- Covers a stepper amplifier that stands on a vertical plate inside an open tower.
- Datum: a point on the plate, x sideways, y up.
- Amplifier: 130 wide, 90 high and 34 mm deep, centred at y = −23, with lugs to x = ±80. It gives off heat through ribs on its front.
- Three 9 mm leads leave its top at x = −40, 0 and 40, and turn back through the plate at y = 63.
- Fixing: two M4 screws from behind the plate, at x = ±102, y = −28.
- Room: a rung lies 95 mm below the datum. Posts stand 180 mm to one side and 270 mm to the other.
- People reach past it during service, so no sharp edges.
- Six a year.

A rounded shell with vents and screw bosses would suit moulding, but six a year never pay for a mould. I print it in PA12 powder, where double curves and bosses cost nothing extra.

The shell is 220 × 170 × 50 mm with 3 mm walls. That leaves 10 mm to the rung below, and 13 mm in front of the amplifier. The upper corners have a 70 mm radius, and still clear the outer leads at x = ±40. The lower corners have 45 mm and the front edge 25 mm, so nothing catches a sleeve.

Six slots of 110 × 4 mm, 16 mm apart, let the ribs' warm air out through the front.

Two 12 mm bosses, 20 mm long, run into the side walls at the screws' places and stay 16 mm clear of the amplifier's lugs. Each has a 5 mm hole for a threaded M4 insert, because bare PA12 threads wear when the hood comes off often.

The model, in CadQuery:

```python
"""Drive hood."""

import cadquery as cq

HOOD_W, HOOD_H, HOOD_D, HOOD_WALL, HOOD_CROWN_R, HOOD_FOOT_R, HOOD_EDGE_R = 220, 170, 50, 3, 70, 45, 25
VENT_L, VENT_W, VENT_PITCH, VENT_COUNT = 110, 4, 16, 6
HOOD_BOSS_D, HOOD_BOSS_L, INSERT_D, INSERT_L = 12, 20, 5, 6
HOOD_INSERTS = [(x, -28) for x in (-204 / 2, 204 / 2)]


def hood_body(inset):
    return (
        cq.Workplane("XY")
        .box(HOOD_W - 2 * inset, HOOD_H - 2 * inset, HOOD_D - inset, centered=(True, True, False))
        .edges("|Z and >Y").fillet(HOOD_CROWN_R - inset)
        .edges("|Z and <Y").fillet(HOOD_FOOT_R - inset)
        .faces(">Z").edges().fillet(HOOD_EDGE_R - inset)
    )


bosses = cq.Workplane("XY").pushPoints(HOOD_INSERTS).circle(HOOD_BOSS_D / 2).extrude(HOOD_BOSS_L)
vents = (
    cq.Workplane("XY", origin=(0, 0, HOOD_D))
    .rarray(1, VENT_PITCH, 1, VENT_COUNT)
    .slot2D(VENT_L, VENT_W)
    .extrude(-HOOD_WALL)
)
inserts = cq.Workplane("XY").pushPoints(HOOD_INSERTS).circle(INSERT_D / 2).extrude(INSERT_L + 3)

result = hood_body(0).cut(hood_body(HOOD_WALL)).union(bosses).cut(vents).cut(inserts)
```
